Ice cream at 3 bar enters a dosing valve from the side and leaves downward. This is the chamber in the middle. Datum: where the inlet's axis crosses the upright axis.

- Above and below: a bonnet and a nozzle, each joined by a 50.5 mm clamp ferrule to DIN 32676, 75 mm from the datum, with a beaded gasket on 43.5 mm and a clamp 17 mm wide.
- Two side ports, opposite each other and level: tubes 40 mm outside, 32 mm bore, welded on.
- An 8 mm stem passes along the axis and touches nothing here.
- A holder 12 mm high with a 42 mm bore grips the outside below the ports. Nozzle height must be settable by 30 mm.
- Outlet in the nozzle: 16 mm.
- Cleaned daily; 40 a year.

The holder's bore sets a 42 mm outside, and the rest is a straight tube with a ferrule at each end. It is turned in 316 from hollow bar, so ferrules and tube are one piece and need no weld.

The bore is 38 mm. Less the stem, that leaves 1,084 mm², more than the 804 of a port and far more than the outlet's 201, so the chamber does not throttle. At 3 bar the 2 mm wall sees about 3 MPa.

Nothing slides or seals in the bore. When the ports' welds pull it slightly, it does no harm. A 32 mm cross hole opens both sides to them.

Below the ports, about 47 mm of plain outside remains above the lower clamp. The 12 mm holder can be set anywhere on it, which gives 35 mm of height.

CAD program (build123d, mm):

```python
"""Valve body. Nothing runs in its bore, so the welds of the ports may pull it."""

from math import radians, tan
from build123d import *

FERRULE_D = 50.5
FERRULE_RIM = 2.85
FERRULE_TAPER = 20
BEAD_D, BEAD_W, BEAD_DEPTH = 43.5, 2.5, 1.6  # DIN 32676: the groove in each face, where the gasket's bead seals and centres the joint
BODY_D, BODY_BORE, BODY_END = 42, 38, 75
PORT_BORE = 32


def section(*corners):
    """Half the section of a round piece, from corners (diameter, z) or (diameter, z, chamfer)."""
    spots = [Vector(c[0] / 2, c[1]) for c in corners]
    points = []
    for k, corner in enumerate(corners):
        sides = (spots[k - 1], spots[(k + 1) % len(spots)])
        points += [spots[k] + (side - spots[k]).normalized() * corner[2] for side in sides] if len(corner) > 2 else [spots[k]]
    with BuildSketch(Plane.XZ) as sketch:
        with BuildLine():
            Polyline(*points, close=True)
        make_face()
    return sketch.sketch


def ferrule(z, way, neck):
    """The corners of a clamp ferrule from its face, which looks this way along z, back to its neck."""
    back = FERRULE_RIM + (FERRULE_D - neck) / 2 * tan(radians(FERRULE_TAPER))
    return [(FERRULE_D, z), (FERRULE_D, z - way * FERRULE_RIM), (neck, z - way * back)]


def bead_section(z, way, play=0.0):
    """The round-bottomed groove behind a ferrule's face, which looks this way along z; with play, the gasket's bead in it."""
    long = 2 * BEAD_DEPTH - play
    with BuildSketch(Plane.XZ) as sketch:
        with Locations((BEAD_D / 2, z)):
            SlotOverall(long, BEAD_W - play, rotation=90)
            Rectangle(BEAD_W, long, align=(Align.CENTER, Align.MIN if way > 0 else Align.MAX), mode=Mode.SUBTRACT)
    return sketch.sketch


def body_blank():
    with BuildPart() as body:
        revolve(section((BODY_BORE, -BODY_END), *ferrule(-BODY_END, -1, BODY_D), *ferrule(BODY_END, 1, BODY_D)[::-1], (BODY_BORE, BODY_END)), Axis.Z)
    return body.part


with BuildPart() as body:
    add(body_blank())
    for way in (-1, 1):
        revolve(bead_section(way * BODY_END, way), Axis.Z, mode=Mode.SUBTRACT)
    Cylinder(PORT_BORE / 2, BODY_D + 2, rotation=(0, 90, 0), mode=Mode.SUBTRACT)

result = body.part
```
